We need a mixing palette for an outdoor painter, held on the forearm with the thumb through it, or laid on the open paint drawer. It should offer at least 400 × 180 mm.

It stows loose in the drawer, which is 490 × 206.8 mm inside, lying on dividers 30 mm above the drawer floor. The shut lid holds it down with two toes of a narrow rib, 31 to 40 mm left of the drawer's centreline. The rear toe stands 34.5 mm above that floor, the front one 35 mm. Measured from the inside of the drawer's front, the toes cover 8 to 50 mm and 430 to 488 mm. Both must stay over the palette however far it has slid.

It carries paint only, but gets wet, oily and scraped. It should be light enough to hold for an hour. Yearly need: 2,000.

Solid wood this wide would warp and swell, so I use 4 mm birch plywood, oiled. It fits the 4.5 mm between the dividers and the lower toe, and the palette weighs about 0.25 kg.

The outline is 460 × 204 mm. The width leaves 2.8 mm in the drawer. The length follows from the toes: a palette under 440 mm could slide out from beneath the front one. One end has a shallow scoop, 14 mm deep, for the forearm, and even there about 447 mm remains where the rib passes.

The thumb hole is a rounded slot, 56 × 44 mm, set towards the scooped end, with 80 mm of board between it and the long edges. Outer corners have an 8 mm radius. Everything is one flat outline, routed from sheet in a single setting.

The part in OpenSCAD (millimetres):

```openscad
// Palette.

$fn = 96;

PLY = 4;
PALETTE_L = 460;
PALETTE_W = 204;
PALETTE_R = 8;
THUMB_X = 105;
THUMB_L = 56;
THUMB_W = 44;
SCOOP_Y = 20;
SCOOP_R = 90;
SCOOP_DEEP = 14;

module blank() {
    difference() {
        square([PALETTE_L, PALETTE_W], center = true);
        translate([PALETTE_L / 2 + SCOOP_R - SCOOP_DEEP, SCOOP_Y])
            circle(r = SCOOP_R, $fn = 360);
    }
}

module thumb_hole() {
    hull()
        for (side = [-1, 1])
            translate([side * (THUMB_L - THUMB_W) / 2, 0])
                circle(d = THUMB_W);
}

linear_extrude(height = PLY)
    difference() {
        offset(r = PALETTE_R)
            offset(delta = -PALETTE_R)
                blank();
        translate([THUMB_X, 0])
            thumb_hole();
    }
```
